Design the lower guide rail of a carrier lift. It stands upright from 300 mm above the floor to 4725 mm, where the upper rail butts on. Its back lies on three level ties, with middles at 375, 2550 and 4725 mm. Their M10 screws sit 25 mm above and below each middle, 15 mm to the left of the rail's centre line; the topmost position belongs to the upper rail.

On the front, left of centre, lies a gear rack 40 mm thick. Its M8 screws come every 500 mm from 2100 mm up, 17 mm left of centre, and reach 19 mm into the rail. One roller, 25 mm wide, runs on the front 18 mm right of centre. Two more, also 25 mm wide, run on the edges, 70 mm apart and centred 15 mm behind the front.

The rack brings 6.8 kN along the rail and 2.5 kN across it. Quantity: 80 a year, two per lift. The two face each other, and on the second, left and right change places.

The rack's screws need 19 mm of thread along most of the rail, and rollers run on three of its faces. A box tube would need inserts at every screw, so this is solid flat bar, 70 x 30 mm in S235.

The 70 mm width is the rollers' spacing. It leaves the left of the front to the rack and the right to the front roller. The 30 mm thickness centres the 25 mm edge rollers and gives the screws their depth.

Midway between ties 2175 mm apart, 2.5 kN gives 1.36 kN·m. Across its 70 mm the bar has 20.9 cm³ at a screw hole, so it sees about 65 MPa.

The bar is sawn to 4425 mm and drilled in a jig: five holes for M10 and six for M8, all tapped right through, so that the same bar, turned over, serves the other side. The jig matters because the rack must run on in line from this rail to the next. Paint is enough indoors.

CAD program (CadQuery, mm):

```python
"""Lower tower rail, lying on its front: X runs up from its middle, 2512.5 mm above the floor, and -Y is left."""

import cadquery as cq

SIDES = (-1, 1)
END = 25  # from a tie's middle up and down to the rail's screws
FIRST_TIE = 375
RAIL_BOLT = 15
TOWER_H = 8575
TOWER_STEP = 2175
TOWER_TIES = [FIRST_TIE + k * TOWER_STEP for k in range(4)]
GIRDER_Z = (8025, 8550)
BAR_RAIL, BAR_RAIL_Z = (70, 30), (300, TOWER_TIES[2], TOWER_H)
RACK_BACK = 5
RACK_HOLE = 12
RACK_STEP = 500
RACK_SCREWS = [2100 + k * RACK_STEP for k in range(13)]


def within(levels, ends):
    """The levels that lie between two ends, measured from the middle."""
    return [z - sum(ends) / 2 for z in levels if ends[0] < z < ends[1]]


def both(*values):
    return [side * v for v in values for side in SIDES]


TOWER_RAIL_BOLTS = [z + dz for z in TOWER_TIES for dz in both(END)] + list(GIRDER_Z)
ends = BAR_RAIL_Z[:2]

result = (
    cq.Workplane("XY")
    .rect(ends[1] - ends[0], BAR_RAIL[0])
    .pushPoints([(x, -RAIL_BOLT) for x in within(TOWER_RAIL_BOLTS, ends)])
    .circle(10 / 2)
    .pushPoints([(x, -RACK_BACK - RACK_HOLE) for x in within(RACK_SCREWS, ends)])
    .circle(8 / 2)
    .extrude(BAR_RAIL[1])
)
```
